- The fixed plate under a drone's belly from which the sprung camera mount hangs.
- Datum: middle of the four chassis posts, at the belly's surface; x forward, z up.
- Posts: at x = ±37, y = ±23.5, ending at z = −4.2, with 1.6 mm pilots.
- The belly has 2.2 mm locating holes at (11, −11.8) and (−1, 10), and an 8 × 14 mm port at (11, 0) for the camera's lead.
- Rubber dampers: at x = ±27.5, y = ±19. Each has a groove 6.2 mm across and 1.5 mm wide, between a body of 8.6 mm and a head of 8.2 mm.
- Hung mass up to 0.11 kg; at 15 g that is 16 N, or 4 N per damper.
- 30,000 a year.

The dampers' grooves set the plate at 1.5 mm, and the posts set its height. The rest is a light ABS moulding that draws straight up and down.

A 46 × 30 mm centre carries a 6.4 mm wide arm to each post. Round each 6.2 mm damper hole the plate is 10.6 mm across, so it backs the damper's body all round.

A thin plate held only at its corners would flex, so four ribs form a box of about 14 × 26 mm on its top. They stop 0.1 mm short of the belly, which leaves the posts to seat the plate.

Two pegs, 1.8 mm at their tips, enter the belly's holes. Their places are not symmetrical, so the plate fits only one way round. A 9 × 18 mm window lies under the port and lets the lead through just ahead of the box.

CAD program (CadQuery, mm):

```python
"""Upper hanger. Its z counts from the ground, so the brief's datum lies at (0, 0, 110); CAMERA_PORT, MOUNT_PEGS and MOUNT_X count x from the drone's origin."""

import math
import cadquery as cq

BELLY_Z = 110
WALL = 1.2  # mouldings
DRAFT = 1
CLEAR_D = 2.2
FLOOR_Z = BELLY_Z + WALL
CAMERA_PORT = (103, 8, 14)  # x, length, width
BELLY_HOLE_D = 2.2
MOUNT_PEGS = [(103, -11.8), (91, 10)]
MOUNT_X = 92
PLATE_T = 1.5
UPPER_PLATE_Z = 104.3
MOUNT_SCREWS = [(x, y) for x in (-37, 37) for y in (-23.5, 23.5)]
DAMPERS = [(x, y) for x in (-27.5, 27.5) for y in (-19, 19)]
DAMPER_D = 8.6
DAMPER_NECK = 6.2
PLINTH_L, PLINTH_W = 14, 26  # between the upper plate and the belly


def slope(degrees):
    return math.tan(math.radians(degrees))


def bar(x, y, length, wide, root, tip, draft=0.6):
    """A rib centred on x, y, as long and wide as given at its tip and thicker by the draft at its root."""
    more = 2 * (tip - root) * slope(draft)
    return (
        cq.Workplane("XY", origin=(x, y, root))
        .rect(length + more, wide + more)
        .workplane(offset=tip - root)
        .rect(length, wide)
        .loft(ruled=True)
    )


def hanger_plate(z, spots, window):
    """A waisted plate with an arm to each of the spots."""
    base = cq.Workplane("XY", origin=(0, 0, z))
    plate = base.rect(46, 30).extrude(PLATE_T).edges("|Z").fillet(4)
    for x, y in spots:
        arm = (
            cq.Workplane("XY", origin=(0.7 * x, 0.7 * y, z))
            .slot2D(0.6 * math.hypot(x, y) + 6.4, 6.4, math.degrees(math.atan2(y, x)))
            .extrude(PLATE_T)
        )
        plate = plate.union(arm)
    plate = plate.union(base.pushPoints(DAMPERS).circle(DAMPER_D / 2 + 1).extrude(PLATE_T))
    plate = plate.cut(base.pushPoints(DAMPERS).circle(DAMPER_NECK / 2).extrude(PLATE_T))
    return plate.cut(base.center(window, 0).rect(9, 18).extrude(PLATE_T).edges("|Z").fillet(3))


top, pegs = UPPER_PLATE_Z + PLATE_T, [(x - MOUNT_X, y) for x, y in MOUNT_PEGS]
plate = hanger_plate(UPPER_PLATE_Z, MOUNT_SCREWS, CAMERA_PORT[0] - MOUNT_X + 1)

for side in (-1, 1):
    plate = plate.union(bar(-1, side * PLINTH_W / 2, PLINTH_L, 1, top, BELLY_Z - 0.1, DRAFT))
    plate = plate.union(bar(side * PLINTH_L / 2 - 1, 0, 1, PLINTH_W, top, BELLY_Z - 0.1, DRAFT))

peg_r, peg_h = (BELLY_HOLE_D - 0.4) / 2, FLOOR_Z - top
for x, y in pegs:
    peg = cq.Solid.makeCone(peg_r + peg_h * slope(DRAFT), peg_r, peg_h, cq.Vector(x, y, top))
    plate = plate.union(cq.Workplane(obj=peg))

screws = (
    cq.Workplane("XY", origin=(0, 0, UPPER_PLATE_Z))
    .pushPoints(MOUNT_SCREWS)
    .circle(CLEAR_D / 2)
    .extrude(BELLY_Z - UPPER_PLATE_Z)
)
result = plate.cut(screws)
```
